- Sits under an M5 button-head screw (head 9.5 mm) that holds an air block against the back of a slotted plate. Datum: the screw's axis.
- The plate is 4 mm aluminium, with slot edges rounded to 1 mm on this side. Slots are 12.5 mm wide in one plate and 15.5 in another; the same part must span and centre in both.
- The air block's tongue fills 2 mm of the slot's depth from behind.
- In the 12.5 mm plate, a gripper's support begins 8.5 mm to one side of the axis. In the other plate that neighbour can be moved away.
- Along the slot, a fitting 7 mm across stands 16.5 mm from the axis.
- Clamp force: 2 kN.
- 600 a year.

A plain round washer wide enough for the 15.5 mm slot would hit the neighbour in the 12.5 mm plate. So the flange is a 21 mm disc cut to 16.5 mm between flats, and is used in two positions.

In the narrow slot the flats lie along the slot and clear the neighbour by 0.25 mm. Turned a quarter, the full 21 mm spans the wide slot. The pilot matches: it is oblong, 12.2 × 15.2 mm, and fits either slot with 0.3 mm of play.

The flats cost bearing area. Beyond the rounded edge of the narrow slot only 1 mm remains on each side, about 28 mm² in all, and 2,000 N presses there with 71 MPa. The aluminium stands that.

The flange and the pilot are 1.8 mm thick each. With the tongue's 2 mm, 0.2 mm stays free in the slot, so the screw clamps the plate and not the tongue. The shape isn't round, so it is milled, from stainless 303, with a 5.3 mm hole.

The model, in FreeCAD:

```python
"""Manifold washer."""

import math

import FreeCAD as App
import Part
from FreeCAD import Vector

SHORT_SLOT = 12.5
TALL_SLOT = 15.5
BREAK = 0.3
SLOT_PLAY = 0.3
PILOT_W, PILOT_L = SHORT_SLOT - SLOT_PLAY, TALL_SLOT - SLOT_PLAY
WASHER_D = 21
MANIFOLD_WASHER = dict(flats=16.5, thick=1.8, pilot=1.8, bore=5.3)


def flat_sided_face(width, side, length):
    """Two straight sides along y, closed by an arc at each end."""
    x, y, end = width / 2, side / 2, length / 2
    edges = [
        Part.LineSegment(Vector(x, -y, 0), Vector(x, y, 0)).toShape(),
        Part.Arc(Vector(x, y, 0), Vector(0, end, 0), Vector(-x, y, 0)).toShape(),
        Part.LineSegment(Vector(-x, y, 0), Vector(-x, -y, 0)).toShape(),
        Part.Arc(Vector(-x, -y, 0), Vector(0, -end, 0), Vector(x, -y, 0)).toShape(),
    ]
    return Part.Face(Part.Wire(edges))


def pilot_outline():
    return flat_sided_face(PILOT_W, PILOT_L - PILOT_W, PILOT_L)


def washer_outline(flats, **_):
    return flat_sided_face(flats, math.sqrt(WASHER_D**2 - flats**2), WASHER_D)


def slot_piece(outline, thick, pilot, bore, **_):
    """The face that bears on the plate is z = 0; the pilot stands in the slot."""
    part = outline.extrude(Vector(0, 0, -thick))
    part = part.fuse(pilot_outline().extrude(Vector(0, 0, pilot))).removeSplitter()
    top_edges = [e for e in part.Edges if e.CenterOfMass.z > pilot - 0.01]
    part = part.makeChamfer(BREAK, top_edges)
    hole = Part.makeCylinder(bore / 2, thick + pilot + 2, Vector(0, 0, -thick - 1))
    return part.cut(hole)


result = slot_piece(washer_outline(**MANIFOLD_WASHER), **MANIFOLD_WASHER)
Part.show(result)
```
